- Carries one finger of a gripper and is driven by a pinion
- Datum: the slider's outer end and the block's front face; heights go into the block
- Slot: neck 5.5 wide through a lip 3.5 thick, then a head 11.5 wide x 6 high; 0.02 play wanted after coating
- Pinion: module 0.5, 22 teeth, 20 degrees; axis 10.5 beside the slot's centre plane, teeth from height 4 upward
- Travel 20: the pinion axis lies 30 from the outer end when open, 10 when closed
- Open stop: a 4 mm pin level with the pinion, reaching 1.8 down from the slot's roof
- Finger: seats 3 in front of the block, astride the neck; M3 screws at 3.25 and 14, a 3 mm dowel at 8.625, bonded into the slider
- The block is 60 long, and the slider must stay inside it
- Load: 100 N along the travel, 31.5 in front of the block and level with the pinion's axis; 473 N at the stop
- 5 million grips, greased
- 2,000 a year

The grip acts 38 mm from the middle of the head and tips the slider with 3.8 N m. Length is what resists this. At 36 mm the inner end comes to 26 mm past the centre when closed, still inside the block, and each end presses about 160 N.

Teeth and sliding faces both wear, so the piece is 420 stainless: milled, rack cut, vacuum-hardened, then ground to its own slot. A small undercut in each shoulder gives the wheel its run-out. The neck guides sideways; the head is 11 mm wide and stays clear of the slot's sides.

The rack has 17 gaps in one flank, enough for contact from 10 to 30 mm, and plain metal is left at both ends. A groove 4.5 mm wide and 2.3 mm deep in the top takes the stop pin. About 2 mm of steel remains between it and the inner screw hole beneath. Ramps of 30 degrees at the ends ride up on the grease.

The model, in CadQuery:

```python
"""Slider. Origin under the outer end, level with the finger's seat: the block's front face is at z = 3. The teeth look toward +y."""

import math
import cadquery as cq

TAP_DRILL = {2: 1.6, 2.5: 2.05, 3: 2.5}
DRILL_POINT = 140
LEAD_IN = 0.3  # chamfer of the head's top edges, and rise of the end ramps
MOUTH = 0.25  # chamfer of tapped and reamed holes
DOWEL_SLIP = 3.02
WIDTH = 60
SLOT_H = 6
NECK_W = 5.5
LIP_H = 3.5
GUIDE_PLAY = 0.05  # off the slider; the block's hard coat takes 0.03 of it, and each slider is ground to its gauged slot
SLIDER_L, SLIDER_W, SLIDER_PROUD = 36, 11, 3
SLIDER_RAMP = 30  # degrees; the ends ride up on the grease and don't scrape the coat
UNDERCUT_W, UNDERCUT_DEPTH = 0.9, 0.3  # run-out for the grinding wheel
JAW_TRAVEL, JAW_CLOSED_BY = 20, 1
STOP_PIN_D = 4
STOP_GROOVE_W, STOP_GROOVE_DEPTH, STOP_GROOVE_R, STOP_OVERRUN = 4.5, 2.3, 0.5, 0.5
FINGER_SCREWS_X = (3.25, 14)
FINGER_TAP, FINGER_DRILL = 6, 7.5
FINGER_DOWEL_HOLE = 5.5
MODULE = 0.5
PRESSURE_ANGLE = 20
BACKLASH = 0.02
RACK_GAPS = range(-14, 3)  # counted from the gap at JAW_X
SLIDER_SHOULDER = SLIDER_PROUD + LIP_H + GUIDE_PLAY / 2
SLIDER_H = SLIDER_SHOULDER + SLOT_H - GUIDE_PLAY
JAW_X = WIDTH / 2 - JAW_CLOSED_BY  # of the pinion's axis from the outer end, with the jaw 1 mm short of its open stop
FINGER_DOWEL_X = sum(FINGER_SCREWS_X) / 2
RACK_PITCH = math.pi * MODULE
STOP_GROOVE_X = (JAW_X + JAW_CLOSED_BY - JAW_TRAVEL - STOP_PIN_D / 2 - STOP_OVERRUN, JAW_X + JAW_CLOSED_BY + STOP_PIN_D / 2)


def slider_section():
    neck, head = (NECK_W - GUIDE_PLAY) / 2, SLIDER_W / 2
    half = [(neck, 0), (neck, SLIDER_SHOULDER), (head, SLIDER_SHOULDER), (head, SLIDER_H - LEAD_IN), (head - LEAD_IN, SLIDER_H)]
    return half + [(-y, z) for y, z in reversed(half)]


def holes(spots, steps):
    """Cutters for stepped blind holes, (diameter, depth) from the underside upward, with a chamfered mouth and the drill's point."""
    d = steps[0][0]
    points, above = [(0, 0), (d / 2 + MOUTH, 0)], MOUTH
    for d, depth in steps:
        points += [(d / 2, above), (d / 2, depth)]
        above = depth
    points.append((0, above + d / 2 / math.tan(math.radians(DRILL_POINT / 2))))
    cutter = cq.Workplane("XZ").polyline(points).close().revolve(360, (0, 0), (0, 1)).val()
    return cq.Workplane("XY").pushPoints(spots).eachpoint(lambda loc: cutter.moved(loc))


flank, depth = math.tan(math.radians(PRESSURE_ANGLE)), 2.25 * MODULE
mouth = RACK_PITCH / 4 + BACKLASH / 2 + MODULE * flank

# the ramps run along the sides and rise by LEAD_IN on the end faces
slider = (
    cq.Workplane("YZ")
    .polyline(slider_section())
    .close()
    .extrude(SLIDER_L)
    .faces("<X or >X")
    .edges()
    .chamfer(LEAD_IN / math.tan(math.radians(SLIDER_RAMP)), LEAD_IN)
)

undercuts = (
    cq.Workplane("YZ")
    .pushPoints([(s * (NECK_W - GUIDE_PLAY) / 2, SLIDER_SHOULDER - UNDERCUT_W / 2) for s in (-1, 1)])
    .rect(2 * UNDERCUT_DEPTH, UNDERCUT_W)
    .extrude(SLIDER_L)
)

gap = (
    cq.Workplane("XY")
    .polyline([(-mouth, 0), (-mouth + depth * flank, -depth), (mouth - depth * flank, -depth), (mouth, 0)])
    .close()
    .extrude(SLIDER_H)
    .val()
)
rack = (
    cq.Workplane("XY")
    .pushPoints([(JAW_X + k * RACK_PITCH, SLIDER_W / 2) for k in RACK_GAPS])
    .eachpoint(lambda loc: gap.moved(loc))
)

stop_groove = (
    cq.Workplane("XY", origin=(sum(STOP_GROOVE_X) / 2, 0, SLIDER_H - STOP_GROOVE_DEPTH))
    .slot2D(STOP_GROOVE_X[1] - STOP_GROOVE_X[0], STOP_GROOVE_W)
    .extrude(STOP_GROOVE_DEPTH)
    .faces("<Z")
    .edges()
    .fillet(STOP_GROOVE_R)
)

finger_screws = holes([(x, 0) for x in FINGER_SCREWS_X], [(3, FINGER_TAP), (TAP_DRILL[3], FINGER_DRILL)])
finger_dowel = holes([(FINGER_DOWEL_X, 0)], [(DOWEL_SLIP, FINGER_DOWEL_HOLE)])

result = slider.cut(undercuts).cut(rack).cut(stop_groove).cut(finger_screws).cut(finger_dowel)
```
